- Rear half of a geared feed drive; it carries the motor and locates every gear.
- Datum: midway between the two output axes, on the cover's rear face; x left, y up, depth backward.
- Output gears at (±50, 0), with 7 mm journals that run through the back.
- Dowel pins, 2 × 24 mm, at (−26.8, −8.4), (−3.7, −10.4), (18.6, −8.1) and (±17.6, 13.8). Their gears start 19.4, 15, 10.6 and, for the last two, 6.2 mm deep. Blind holes in the cover hold the pins' front ends.
- Largest gear radius: 19.7 mm on the second pin, 18.4 mm on the outputs. The second gear is in two parts and needs support under its rim.
- Motor behind, at (−26, 14): 6.4 mm bush, two M2.5 screws 17 mm apart, upright. Its two 1.3 mm leads cross the back at (−52, −15).
- Cover screws, 2.9 mm: (±49.5, −23) and (±43, 28).
- 3 mm assembly pins pass at (±61, 0).
- Tooth force up to 28 N. Greased inside.
- 30,000 a year.

What matters here is that the gear centres stay true. ABS shrinks little and evenly in the mould, so it holds them better than acetal would, and its strength is ample for 28 N.

The case is a tub 24 mm deep with 2 mm walls and floor, its outline drawn round the gears with 14 mm corners. The deepest gear starts at 19.4 mm, and the floor lies at 22 mm.

Each pin is pushed into a boss that rises to 0.2 mm below its gear, so the boss also sets the gear's height. The holes stop inside the floor, 1.2 mm from the back, so the pins can't be pushed through. Three small posts, 16 mm from the second pin, carry that gear's outer part.

A firm press fit could crack the bosses. In bores of 1.975 mm, pins of up to 2.008 mm would keep the ABS stretched by 1.7%, and many greases crack ABS that is held at less than 1%. So the bores are drawn at 2.015 mm and must come out of the mould at 2.00 to 2.03 mm, which leaves 0.4% at most. The loosest pin then strays by less than 0.02 mm in its bore, which the gears can bear, and the cover keeps the pins in. The grease must be one that its maker clears for ABS.

The output journals run in moulded 7.25 mm bores. Four bosses take the cover's screws; each is cored from both ends, to avoid a thick section. The holes for the assembly pins let the outputs be held in phase while shafts go in. A small fork on the back holds the motor's leads.

The part in build123d (millimetres):

```python
"""Gearcase. The brief's datum lies at (0, 66, -38) here, and z points forward. The flippers are the outputs; the clutch is the second gear."""

import math
from build123d import *

THIN = 2.0
DRAFT = 0.7
PLAY = 0.25  # running fit between mouldings
PILOT = 2.3
PILOT_DEEP = 11
BOSS = 6.4
MODULE = 0.8
SHIFT = 0.35
PINION_TEETH, WHEEL_TEETH, CLUTCH_TEETH, TIMING_TEETH = 10, 46, 48, 44
GEAR_STEP = 4.4
GEAR_PIN = 2
CASE_BACK, CASE_RIM, FIRST_GEAR_Z = -62, -38, -57.4
CASE_PLAN = [(44, 33), (72, 56), (72, 84), (32, 104.5)]
CASE_SCREWS = [(s * x, y) for x, y in ((49.5, 43), (43, 94)) for s in (1, -1)]
FEED_MOTOR_AT = (-26, 80)
MOTOR_HOLES = 17
MOTOR_BUSH = 6.4
FLIPPER_X = 50
FLIPPER_Y = 66
JIG_D, JIG_OUT = 3, 11  # a jig's pins pass through case, flipper gears and cover, and keep the phase until all shafts are pressed
JOURNAL = 7
CLUTCH_DISC = 28
WIRE_D, WIRE_PITCH = 1.3, 1.4  # 22 AWG
MOTOR_FORK = (-52, 51, -70, CASE_BACK, 3)


def sin(angle):
    return math.sin(math.radians(angle))


def cos(angle):
    return math.cos(math.radians(angle))


def tan(angle):
    return math.tan(math.radians(angle))


def polar(start, reach, angle):
    return start[0] + reach * cos(angle), start[1] + reach * sin(angle)


def bearing(a, b):
    return math.degrees(math.atan2(b[1] - a[1], b[0] - a[0]))


def meeting(a, from_a, b, from_b, side):
    """The centre of a gear that meshes with the gears at a and b."""
    span = math.dist(a, b)
    return polar(a, from_a, bearing(a, b) + side * math.degrees(math.acos((from_a**2 + span**2 - from_b**2) / (2 * from_a * span))))


def mirrored(half):
    return [*half, *((-x, y) for x, y in reversed(half))]


TIMING_SPAN, STAGE_SPAN = MODULE * TIMING_TEETH, MODULE * (PINION_TEETH + WHEEL_TEETH) / 2
IDLER_Y = FLIPPER_Y + math.sqrt(TIMING_SPAN**2 - (FLIPPER_X - TIMING_SPAN / 2) ** 2)
RIGHT_FLIPPER, LEFT_FLIPPER = (-FLIPPER_X, FLIPPER_Y), (FLIPPER_X, FLIPPER_Y)
RIGHT_IDLER, LEFT_IDLER = (-TIMING_SPAN / 2, IDLER_Y), (TIMING_SPAN / 2, IDLER_Y)
FIRST_GEAR = polar(FEED_MOTOR_AT, STAGE_SPAN, 268)
CLUTCH = polar(FIRST_GEAR, MODULE * (PINION_TEETH + CLUTCH_TEETH) / 2, -5)
THIRD_GEAR = meeting(CLUTCH, STAGE_SPAN, LEFT_IDLER, MODULE * ((PINION_TEETH + TIMING_TEETH) / 2 + SHIFT), -1)
GEAR_Z = [FIRST_GEAR_Z + k * GEAR_STEP for k in range(4)]
GEAR_PINS = [(FIRST_GEAR, GEAR_Z[0]), (CLUTCH, GEAR_Z[1]), (THIRD_GEAR, GEAR_Z[2]), (RIGHT_IDLER, GEAR_Z[3]), (LEFT_IDLER, GEAR_Z[3])]
JIG_PINS = [(s * (FLIPPER_X + JIG_OUT), FLIPPER_Y) for s in (1, -1)]


def rod(d, start, end, draft=DRAFT):
    """A round post or core pin of diameter d at start, which narrows toward end; a negative draft widens it."""
    start, run = Vector(start), Vector(end) - Vector(start)
    plane = Plane(start, z_dir=run)
    return Solid.make_cone(d / 2, d / 2 - run.length * tan(draft), run.length, plane) if draft else Solid.make_cylinder(d / 2, run.length, plane)


def post(d, at, z0, z1, draft=DRAFT):
    return rod(d, (*at, z0), (*at, z1), draft)


def slab(x0, x1, y0, y1, z0, z1, draft=DRAFT):
    """A block of that outline at z0, which narrows toward z1; a negative draft widens it."""
    lean = abs(z1 - z0) * tan(draft)
    (x0, x1), (y0, y1) = sorted((x0, x1)), sorted((y0, y1))
    ends = [[Vector(x, y, z) for x, y in ((x0 + k, y0 + k), (x1 - k, y0 + k), (x1 - k, y1 - k), (x0 + k, y1 - k))] for z, k in ((z0, 0), (z1, lean))]
    sides = [[ends[0][i - 1], ends[0][i], ends[1][i], ends[1][i - 1]] for i in range(4)]
    return Solid(Shell([Face(Wire.make_polygon(corners)) for corners in ends + sides])).fix()


def drawn(sketch, z0, z1, draft=DRAFT):
    """A sketch's outline at z0, drawn out to z1 with draft."""
    face, up = sketch.faces()[0], (0, 0, abs(z1 - z0))
    face = face if face.normal_at().Z > 0 else -face
    body = Solid.extrude_taper(face, up, draft) if draft else Solid.extrude(face, up)
    return Pos(0, 0, z0) * (body if body.center().Z * (z1 - z0) > 0 else body.mirror(Plane.XY))


def lead_in(d, at, z, way, size=0.4):
    """The chamfer at a bore's mouth; way is +1 if the bore runs up from it."""
    return post(d + 2 * size, at, z, z + way * (size + 0.3), 45)


def pilot(at, z0, z1, d=PILOT):
    """The cored hole for a tapping screw, which enters at z0."""
    return post(d, at, z0, z1, 0.5)


def stepped_pilot(at, z0, z1, d=PILOT):
    """A pilot in a long boss, met by a wider core from the far end."""
    step = z0 + math.copysign(PILOT_DEEP, z1 - z0)
    return [pilot(at, z0, step, d), post(d + 0.7, at, step, z1, -0.5)]


def fork(x, y, tip, root, wires, turn=0):
    """Two prongs that stand on z = root; wires that run along x are pressed in between them."""
    deep = math.copysign(wires * WIRE_PITCH + 0.3, root - tip)
    return Pos(x, y) * Rot(0, 0, turn) * (slab(-1, 1, -3.5, 3.5, root, tip, 0.5) - slab(-2, 2, -WIRE_D / 2, WIRE_D / 2, tip + deep, tip, -0.5))


def case_outline(inset):
    with BuildSketch() as outline:
        Polygon(*mirrored(CASE_PLAN), align=None)
        fillet(vertices(), 14)
        if inset:
            offset(amount=-inset)
    return outline.sketch


def motor_screws(at):
    return [(at[0], at[1] + s * MOTOR_HOLES / 2) for s in (1, -1)]


floor = CASE_BACK + THIN
with BuildPart() as case:
    add(drawn(case_outline(0), CASE_RIM, CASE_BACK))
    fillet(case.edges().group_by(Axis.Z)[0], 2.8)
    room = drawn(case_outline(THIN), CASE_RIM, floor)
    add(room.fillet(0.8, room.edges().group_by(Axis.Z)[0]), mode=Mode.SUBTRACT)
    add([post(4.2, at, z - 0.2, floor, -0.5) for at, z in GEAR_PINS])
    add([post(GEAR_PIN + 0.015, at, z, floor - 0.8, 0) for at, z in GEAR_PINS], mode=Mode.SUBTRACT)  # 2.00 to 2.03 as moulded; greased ABS may crack round a tighter fit
    add([post(2.6, polar(CLUTCH, CLUTCH_DISC / 2 + 2, a), GEAR_Z[1] - 0.2, floor, -0.5) for a in (0, 100, 260)])  # the clutch wheel lies on these
    add([fork(*MOTOR_FORK), *(post(BOSS - 0.2, at, CASE_RIM, floor, -0.5) for at in CASE_SCREWS)])
    add([hole for at in CASE_SCREWS for hole in stepped_pilot(at, CASE_RIM, CASE_BACK)], mode=Mode.SUBTRACT)
    holes = [(JOURNAL + PLAY, RIGHT_FLIPPER), (JOURNAL + PLAY, LEFT_FLIPPER), (MOTOR_BUSH + 0.1, FEED_MOTOR_AT), *((2.8, at) for at in motor_screws(FEED_MOTOR_AT)), *((JIG_D, at) for at in JIG_PINS)]
    add([post(d, at, CASE_BACK, floor, 0) for d, at in holes], mode=Mode.SUBTRACT)
    add([lead_in(JOURNAL + PLAY, at, floor, -1, 0.3) for at in (RIGHT_FLIPPER, LEFT_FLIPPER)], mode=Mode.SUBTRACT)

result = case.part
```
